Rough concrete blocks, a few millimetres uneven, are squeezed and lifted between two jaws, and the jaws need an elastic face. Design the elastic part of one pad. It is bonded to a steel back 258 mm long, 105 mm high and 5 mm thick, and its gripping face stands 35 mm from the back's rear. Four M8 screws with 13 mm heads hold the back from the front, 86 mm either side of its middle and 30 mm above and below. Five pads in a row share 10 kN on each jaw, and part of a 500 kg layer hangs on them. A robot carries ten pads; 120 are needed a year.

A solid block of rubber this size would hardly give, so the face is split into six upright ribs on a 5 mm skin. Each rib is 25 mm high and tapers from 16 mm at its root to 8 mm at its tip. At 2 kN a pad, the mean pressure in the ribs is 2,000 / (6 x 12 x 105) = 0.26 MPa. At 60 Shore A that should give about 2 mm, which takes up the unevenness; it is still to be tested.

The ribs stand upright because the blocks' weight then acts along their length, where they are stiff. Grit also falls out between them.

With ribs 43 mm apart, the screws lie midway between two of them. Holes of 15 mm in the skin let the heads sit on steel, far behind the face.

The rubber is moulded straight onto the back. The taper helps it leave the mould, and 120 pads a year justify one simple tool.

CAD program (FreeCAD, mm):

```python
"""Side grip."""

import FreeCAD as App
import Part
from FreeCAD import Vector

GRIP = (258, 105, 35)
GRIP_BACK_T = 5
GRIP_BASE = 5
GRIP_RIBS = 6
SIDE_RIB = (16, 8)
GRIP_BOLTS, GRIP_BOLT_HOLE = (172, 60), 15
UP = Vector(0, 0, 1)
BOTH = (-1, 1)


def row(length, pitch):
    count = round(length / pitch)
    return [(k - (count - 1) / 2) * pitch for k in range(count)]


def grid(along, across):
    return [(a * along / 2, b * across / 2) for a in BOTH for b in BOTH]


def rounds(d, length, way, places):
    return [Part.makeCylinder(d / 2, length, at, way) for at in places]


def brick(x, y, z):
    """A box between (from, to) on each axis."""
    return Part.makeBox(x[1] - x[0], y[1] - y[0], z[1] - z[0], Vector(x[0], y[0], z[0]))


def about(middle, size):
    return middle - size / 2, middle + size / 2


def flat_at(z, places):
    return [Vector(*at, z) for at in places]


GRIP_SPOTS = grid(*GRIP_BOLTS)


def ribbed_grip(rib):
    """Upright ribs on a skin, moulded on the steel back; the screws' heads lie deep between them."""
    (length, high, face), (root, tip), floor = GRIP, rib, GRIP_BACK_T + GRIP_BASE
    pad = brick(about(0, length), about(0, high), (GRIP_BACK_T, floor))
    ribs = []
    for x in row(length, length / GRIP_RIBS):
        corners = [(x - root / 2, floor), (x + root / 2, floor), (x + tip / 2, face), (x - tip / 2, face)]
        points = [Vector(px, -high / 2, pz) for px, pz in corners]
        profile = Part.Face(Part.makePolygon(points + points[:1]))
        ribs.append(profile.extrude(Vector(0, high, 0)))
    pad = pad.multiFuse(ribs).removeSplitter()
    return pad.cut(rounds(GRIP_BOLT_HOLE, GRIP_BASE, UP, flat_at(GRIP_BACK_T, GRIP_SPOTS)))


def make_side_grip():
    return ribbed_grip(SIDE_RIB)


result = make_side_grip()
Part.show(result)
```
